This piece carries a row of air bellows along the back of the middle finger on a rehabilitation glove, and ties them to the wrist. 20,000 a year.

Measure x along the piece from where it leaves the wrist wrap, and widths from its centre line. It rises 28 degrees off the wrap, then follows a curve of 54 mm radius, half closed.

- Four seats with feet 16 mm wide stand at x = 24, 65.6, 107.3 and 149.
- The index and ring pieces meet its two edges from x = -14.5 to 51.5, on lines 10.1 mm out at the tail and 12.9 mm out at the far end.
- The fingertip pocket's flange runs from x = 104.5 to 174.3, 16 mm to each side, with end corners of 15.5 mm radius.

At 150 kPa the bellows push the end seats apart with 25 N, and this piece holds them together. The finger must still bend freely from flat to fist, in contact with skin and sweat.

The piece is both a hinge and a tie: it bends with the finger and carries 25 N along it. Knit-faced stretch neoprene, 2 mm thick, does both and is soft on the skin. Its direction of least stretch lies along the finger. Behind the first seat's centre the strip is about 23 mm wide, so the stress is 25 / (23 x 2) = 0.5 MPa.

It is one unbroken strip from wrap to fingertip, cut on a steel-rule die, so no seam crosses the line of pull. The tail reaches 14.5 mm back, for sewing to the wrap.

Up to the crotch, the edges follow the lines shared with the two neighbours, so the three can be butted without a lap. Past it the width stays at 26 mm, then flares over 8 mm to 32 mm, to match the pocket's flange. The rounded end has the flange's own outline, so the two edges can be lined up for sewing.

CAD program (FreeCAD, mm):

```python
"""Middle back."""

import math

import FreeCAD as App
import Part
from FreeCAD import Vector

FOLDS = 10
PITCH = 3.3
CURVE = 45
CURVE_RADIUS = FOLDS * PITCH / math.radians(CURVE)
NECK_LENGTH = 9.25
FLANGE = 1
STATION = 2 * NECK_LENGTH + FLANGE  # the rigid length between two bellows
LEAD_IN = 0.5
AXIS_HEIGHT = 11.5  # the chain's centre line over the cloth
FOOT_WIDTH = 16
KNIT = 2
FINGER_PITCH, FINGER_SPLAY = 21, 5  # where the strips leave the wrap
MIDDLE_AHEAD = 4.5  # the middle strip leaves the wrap this far ahead of its neighbours, so its crotch is nearer by as much
# angles: its cloth rises off the wrap, curves on to the first seat, and curves past the tip seat to suit the finger's length
BELLOWS, LIFT, LEAD, CURL = 3, 28, 20, 9
TAIL_LAP, LIFT_RADIUS = 10, 6  # each strip lies this far on the wrap, and the middle one MIDDLE_AHEAD further
CROTCH_AT, FLARE, FLARE_RADIUS = 56, 8, 5  # neighbouring fingers part this far from the wrap; a strip widens for its pocket over this length
POCKET_STITCH, SEAM_ALLOWANCE = FOOT_WIDTH / 2 + 2, 6  # the pocket's seam runs this far from the chain, clear of the seats
POCKET_HALF = POCKET_STITCH + SEAM_ALLOWANCE
POCKET_TIP = 17  # the straight end of strip and pocket
POCKET_SWEEP = 58  # the angle that the pocket runs back along the curve

STATION_RADIUS = CURVE_RADIUS + STATION / 2 / math.tan(math.radians(CURVE) / 2)  # a chain's stations lie on this circle
KNIT_RADIUS = STATION_RADIUS - AXIS_HEIGHT  # and the knit's outer face on this one


def fold_width(fold):
    x, angle, radius = fold
    return math.radians(abs(angle)) * (radius + KNIT / 2)


def over(fold, share=1.0):
    """What a fold does to the flat cloth that lies beyond that share of its width."""
    x, angle, radius = fold
    width, centre = fold_width(fold), -radius - KNIT if angle > 0 else radius
    turn = App.Placement(Vector(x - width / 2, 0, centre), App.Rotation(Vector(0, 1, 0), angle * share))
    return turn * App.Placement(Vector(width / 2 - width * share - x, 0, -centre), App.Rotation())


def knit_length(angle):
    return math.radians(angle) * (KNIT_RADIUS - KNIT / 2)


# Folds: the x of the middle line, the angle toward the skin, and the radius
lift_end = fold_width((0, -LIFT, LIFT_RADIUS))
lift = (lift_end / 2, -LIFT, LIFT_RADIUS)  # by which the strip rises off the wrap
curve_angle = LEAD + CURVE * BELLOWS + CURL
curve_start = lift_end + KNIT
curve_end = curve_start + knit_length(curve_angle)
curve = ((curve_start + curve_end) / 2, curve_angle, KNIT_RADIUS - KNIT)


def seam_y(out):
    """Half the strip's width where two fingers' strips are butted and blind stitched."""
    return round(FINGER_PITCH / 2 + out * math.tan(math.radians(FINGER_SPLAY) / 2), 1)


# The strip's edge from the tail to the pocket, measured out from the chain
tail = -TAIL_LAP - MIDDLE_AHEAD
crotch = CROTCH_AT - MIDDLE_AHEAD
crotch_share = (crotch - curve_start) / (curve_end - curve_start)
crotch_spot = (over(lift) * over(curve, crotch_share)).multVec(Vector(crotch, 0, 0))
tail_y, crotch_y = seam_y(-TAIL_LAP), seam_y(MIDDLE_AHEAD + crotch_spot.x)
pocket_start = curve_end - knit_length(POCKET_SWEEP)
flare, mouth = round(pocket_start - FLARE, 1), round(pocket_start, 1)
tip = round(curve_end + POCKET_TIP, 1)

# The rounded corner where the flare begins
flare_angle = math.atan2(POCKET_HALF - crotch_y, mouth - flare)
arc_start = flare - FLARE_RADIUS * math.tan(flare_angle / 2)
arc_end = arc_start + FLARE_RADIUS * math.sin(flare_angle)


def half_width(x):
    if x <= crotch:
        return tail_y + (crotch_y - tail_y) * (x - tail) / (crotch - tail)
    if x <= arc_start:
        return crotch_y
    if x <= arc_end:
        return crotch_y + FLARE_RADIUS - math.sqrt(FLARE_RADIUS**2 - (x - arc_start) ** 2)
    if x < mouth:
        return crotch_y + (x - flare) * math.tan(flare_angle)
    return POCKET_HALF


def rolled(frame, fold, marks):
    """The cloth inside a fold: a loft for each stretch between two corners of its outline."""
    lofts = []
    for start, end in zip(marks, marks[1:]):
        sections, steps = [], max(round((end - start) / 6), 4)
        for k in range(steps + 1):
            x = start + (end - start) * k / steps
            y = half_width(x)
            place = frame * over(fold, (x - fold[0]) / fold_width(fold) + 0.5)
            corners = [(x, -y, 0), (x, y, 0), (x, y, -KNIT), (x, -y, -KNIT), (x, -y, 0)]
            sections.append(Part.makePolygon([place.multVec(Vector(*corner)) for corner in corners]))
        lofts.append(Part.makeLoft(sections, True, False, False, 8))
    return lofts


def facet(start, end):
    """The flat cloth between two folds."""
    a, b = half_width(start), half_width(end)
    corners = [(start, -a), (end, -b), (end, b), (start, a), (start, -a)]
    outline = Part.makePolygon([Vector(x, y, 0) for x, y in corners])
    return Part.Face(outline).extrude(Vector(0, 0, -KNIT))


# The knit under the chains: flat on the wrap, curved along the finger and straight at the tip
cloth = [facet(tail, 0)]
cloth += rolled(App.Placement(), lift, [0, lift_end])

frame = over(lift)
cloth.append(facet(lift_end, curve_start).transformed(frame.toMatrix()))
cloth += rolled(frame, curve, [curve_start, crotch, arc_start, arc_end, mouth, curve_end])

frame = frame * over(curve)
end = Part.makeBox(tip - curve_end, 2 * POCKET_HALF, KNIT, Vector(curve_end, -POCKET_HALF, -KNIT))
tip_corners = [
    e for e in end.Edges
    if abs(e.CenterOfMass.x - tip) < 0.01 and abs(abs(e.CenterOfMass.y) - POCKET_HALF) < 0.01
]
end = end.makeFillet(POCKET_HALF - LEAD_IN, tip_corners)
cloth.append(end.transformed(frame.toMatrix()))

result = cloth[0].fuse(cloth[1:]).removeSplitter()
Part.show(result)
```
